- Moves a buoyancy piston 10 mm each way against the water, and must hold it there with the motor off.
- Datum: z along the axis, from piston to gears; a fixed plate lies from z 20 to z 24.
- Nut in the piston: M6 × 1, 12 mm long, z −9 to 3 at mid-stroke.
- At the inner end of the stroke the piston's floor comes to z −16.5, and a 13 mm recess surrounds the screw from z 13.
- Thrust ball bearing 6 × 12 × 4.5 mm on the plate, z 15.5 to 20.
- Plain bush, 6.06 mm bore, z 21 to 25.
- Gear: 6 mm bore, z 25.1 to 34.1, M3 set screw at z 31.6.
- 450 N toward the gears; 0.35 N m; 32 rpm.
- Greased, dry air. One per robot, 30 robots a year.

The M6 × 1 thread has a helix of 3.4°, well under its friction angle, so the water cannot drive the screw back. I turn it in one piece from 303 stainless.

The thread runs from z −16 to z 11. The tip stays 0.5 mm off the piston's floor when the piston is fully in, and the nut keeps about 8 mm of full thread when it is fully out.

A 12 mm collar, 2 mm thick, hands the 450 N to the thrust bearing. It fits the 13 mm recess that closes round it.

The thinnest place is the 4.6 mm relief between thread and collar. There 450 N gives 27 MPa and 0.35 N m gives 18 MPa in shear, about 42 MPa combined, against a yield of some 240.

Past the collar a 5.98 mm journal carries bush and gear. A milled flat, 0.5 mm deep over the last 5 mm, takes the set screw.

The model, in FreeCAD:

```python
"""Lead screw."""

import FreeCAD as App
import Part
from FreeCAD import Vector

SHAFT_PLAY = 0.02
SHAFT_FLAT = 0.5
GEAR_PLATE_Y = 20
LEAD_D = 6
LEAD_TIP = -16
LEAD_THREAD_END = 11
LEAD_RELIEF = 4.6
COLLAR_Y = 13.5
COLLAR_D = 12
JOURNAL_D = 6
THRUST_T = 4.5
GEAR_Y = 25.1
GEAR_HUB_L = 5
GEAR_W = 4


def block(xs, ys, zs):
    return Part.makeBox(xs[1] - xs[0], ys[1] - ys[0], zs[1] - zs[0], Vector(xs[0], ys[0], zs[0]))


def turned(*steps):
    """A body of revolution about z through (diameter, z)."""
    points = [Vector(d / 2, 0, z) for d, z in steps]
    profile = Part.Face(Part.makePolygon(points + points[:1]))
    return profile.revolve(Vector(0, 0, 0), Vector(0, 0, 1), 360)


end, collar_end, journal = GEAR_Y + GEAR_HUB_L + GEAR_W, GEAR_PLATE_Y - THRUST_T, JOURNAL_D - SHAFT_PLAY
screw = turned((0, LEAD_TIP), (LEAD_RELIEF, LEAD_TIP), (LEAD_D, LEAD_TIP + 0.7), (LEAD_D, LEAD_THREAD_END), (LEAD_RELIEF, LEAD_THREAD_END), (LEAD_RELIEF, COLLAR_Y), (COLLAR_D, COLLAR_Y),
               (COLLAR_D, collar_end), (journal, collar_end), (journal, end - 0.4), (journal - 0.8, end), (0, end))
screw = screw.cut(block((JOURNAL_D / 2 - SHAFT_FLAT, JOURNAL_D), (-JOURNAL_D, JOURNAL_D), (GEAR_Y + GEAR_W, end)))

result = screw
Part.show(result)
```
